- Pushed sideways by a ball screw, it raises a wafer chuck by 10 mm; 40 mm of sideways stroke are available.
- Datum: the middle of its underside; x along the stroke.
- Below: two guide blocks, tops at z 0, centres at y ±29, each with M3 threads 3.5 deep on a 20 mm square.
- On top: a guide rail 12 wide and 90 long, held by four M3 screws 25 apart.
- Screw: 8 mm, axis at z 17. Its nut enters from the high end: body 16 across and 21 long, M3 screws at y ±10, z ±5.75 from the axis.
- The lifted part leaves a tunnel 36 wide; beside it there is room up to z 12.
- Loads: 1500 N down, 3000 at peak; up to 750 N against an end stop.
- Flatness shows directly in the chuck's height.
- 60 a year.

Ten up for forty along gives a slope of 1:4. The body is 90 long, to carry the whole rail, and 30 wide, to pass the tunnel. It is 40 high in the middle and runs from 51 down to 29.

I mill it from tempered 42CrMo4 bar and grind the underside and the slope, since any error there lifts or tilts the chuck. Steel also gives the rail's M3 screws firm threads; those holes are 7 deep and still stop above the screw's 9 mm bore at the low end.

Two ears, 7 thick and 50 long, spread the foot to 86 so that it covers both guide blocks. With 1500 N a side at peak on a lever of 14 mm, they see about 51 MPa at the root. Seven millimetres also let an M3 x 10 screw enter the block by 3, within its 3.5 of thread.

The model, in OpenSCAD:

```openscad
// Wedge.

$fn = 96;
eps = 0.01;

CLEAR_3 = 3.4;

// Guide of size 12, as MGN12H
GUIDE_PITCH = 25;
GUIDE_HIGH = 13;
GUIDE_HOLES = 20;

// Ball nut of size 8
NUT_BODY = 16;
NUT_HOLES = [20, 11.5];

WEDGE_RUN = 4;
WEDGE = [90, 30, 40];
WEDGE_FOOT = [50, 86, 7];
WEDGE_GAUGE = 58;
SLOPE_RAIL = 90;
SLOPE_ANGLE = atan(1 / WEDGE_RUN);
Z_SCREW_Z = 30;

long = WEDGE[0];
wide = WEDGE[1];
high = WEDGE[2];
rise = long / 2 / WEDGE_RUN;
axis_z = Z_SCREW_Z - GUIDE_HIGH;

foot_corner = 3;
foot_fillet = 7;
nut_depth = 23;
nut_screw_depth = 9;
rail_screw_depth = 7;

function row(count, pitch) = [for (i = [0 : count - 1]) (i - (count - 1) / 2) * pitch];

module body() {
    rotate([90, 0, 0])
        linear_extrude(wide, center = true)
            polygon([[-long / 2, 0], [long / 2, 0], [long / 2, high - rise], [-long / 2, high + rise]]);
}

module foot_outline() {
    offset(r = foot_corner)
        square([WEDGE_FOOT[0] - 2 * foot_corner, WEDGE_FOOT[1] - 2 * foot_corner], center = true);

    // Inner fillets between the ears and the body
    for (mx = [0, 1], my = [0, 1])
        mirror([mx, 0]) mirror([0, my])
            translate([WEDGE_FOOT[0] / 2, wide / 2])
                difference() {
                    translate([-eps, -eps]) square(foot_fillet + eps);
                    translate([foot_fillet, foot_fillet]) circle(foot_fillet);
                }
}

// A hole along X that starts outside the high end of the wedge
module end_drill(d, depth, y = 0, z = axis_z) {
    translate([-long / 2 - eps, y, z])
        rotate([0, 90, 0])
            cylinder(d = d, h = depth + eps);
}

difference() {
    union() {
        body();
        linear_extrude(WEDGE_FOOT[2]) foot_outline();
    }

    // Carriage screws
    for (side = [-1, 1], x = row(2, GUIDE_HOLES), y = row(2, GUIDE_HOLES))
        translate([x, side * WEDGE_GAUGE / 2 + y, -eps])
            cylinder(d = CLEAR_3, h = WEDGE_FOOT[2] + 2 * eps);

    // Ball screw, its nut and the nut's screws
    end_drill(9, long + eps);
    end_drill(NUT_BODY, nut_depth);
    for (y = row(2, NUT_HOLES[0]), z = row(2, NUT_HOLES[1]))
        end_drill(3, nut_screw_depth, y, axis_z + z);

    // Rail screws, square to the slope
    translate([0, 0, high])
        rotate([0, SLOPE_ANGLE, 0])
            for (x = row(floor((SLOPE_RAIL - 12) / GUIDE_PITCH) + 1, GUIDE_PITCH))
                translate([x, 0, -rail_screw_depth])
                    cylinder(d = 3, h = rail_screw_depth + 0.5);
}
```
